When a robot's hand is slid into its fork, the output of its tilt reducer has to be lined up with a bore in the fork's aluminium cheek before the screws are tightened. This part does that, and then stays in place. Zero is the reducer's output face; outward is positive.

- Cheek: 90 mm bore, open from 0 to its outer face at +34 mm, where a flat cap closes it.
- Reducer output: 44 mm bore, open inward from 0.
- A screw plug in that bore, 21 mm across, has its top at −16.4 mm. It is fitted and removed with this part in place.
- Load: the hand's weight, up to 50 kg, while the screws are being tightened; afterwards almost none.
- The two axes should agree within 0.05 mm.
- Temperature of cheek and part rises together in use. Quantity: 1000 a year.

Two bores of different size must share an axis, so the part is a stepped ring with two pilots, both turned in one set-up. The small one is 44 h6 and 12 mm long, the large one 90 h6. In H7 bores they have at most 0.041 and 0.057 mm of play, and the axes can differ by half the sum, 0.049 mm. Pilots of 43.97 and 89.94 mm would keep them within 0.045 mm, but only in bores of exact size: H7 bores may be 0.025 and 0.035 mm larger, and the axes would then differ by up to 0.075 mm, which is 0.025 mm too much. The model has both pilots in the middle of their tolerance, at 43.992 and 89.989 mm.

The shoulder between them rests on the reducer's face, at zero. The outer end stops at +33.9 mm, so the cap closes without pressing on it, and holds it in. The last stretch of the outside is relieved to 88 mm.

A 30 mm hole through the middle lets the 21 mm plug pass. The inner end stays 4.4 mm clear of the plug's top. Beyond an 8 mm floor the bush is hollowed to 76 mm, which saves weight at the end of the arm. Aluminium 7075-T6 is light, and expands with the cheek, so the large fit keeps its play. When 40 K warmer, the small pilot grows 0.02 mm more than a steel reducer's bore, and may grip there until it cools. That does no harm, as the part stays in place.

CAD program (CadQuery, mm):

```python
"""Centring bush. z points outward, and the reducer's output face, the brief's zero, lies at z = 112."""

import cadquery as cq

LEAD = 0.5  # lead-in chamfer
SMALL_PLAY = 0.008  # what the small pilot, 44 h6, has under its bore at mid-tolerance
PLAY = 0.011  # what the large pilot, 90 h6, has under its bore, likewise
CARRIER_BORE = 44
A5_ZERO = 84
CAP_FACE = 146
A5_FACE = A5_ZERO + 28
CENTRING_BORE = 90

small_r = (CARRIER_BORE - SMALL_PLAY) / 2
large_r = (CENTRING_BORE - PLAY) / 2
rim_r = CENTRING_BORE / 2 - 1
bottom = A5_FACE - 12
floor = A5_FACE + 8
top = CAP_FACE - 0.1

result = (
    cq.Workplane("XZ")
    .moveTo(15, bottom)
    # small pilot
    .lineTo(small_r - 1, bottom)
    .lineTo(small_r, bottom + 1)
    .lineTo(small_r, A5_FACE)
    # large pilot
    .lineTo(large_r - 1, A5_FACE)
    .lineTo(large_r, A5_FACE + 1)
    .lineTo(large_r, CAP_FACE - 10)
    # relieved rim
    .lineTo(rim_r, CAP_FACE - 9)
    .lineTo(rim_r, top - LEAD)
    .lineTo(rim_r - LEAD, top)
    .lineTo(38 + LEAD, top)
    .lineTo(38, top - LEAD)
    # recess, with a 3 mm fillet at its floor
    .lineTo(38, floor + 3)
    .tangentArcPoint((38 - 3, floor), relative=False)
    .lineTo(15, floor)
    .close()
    .revolve(360, (0, 0, 0), (0, 1, 0))
)
```
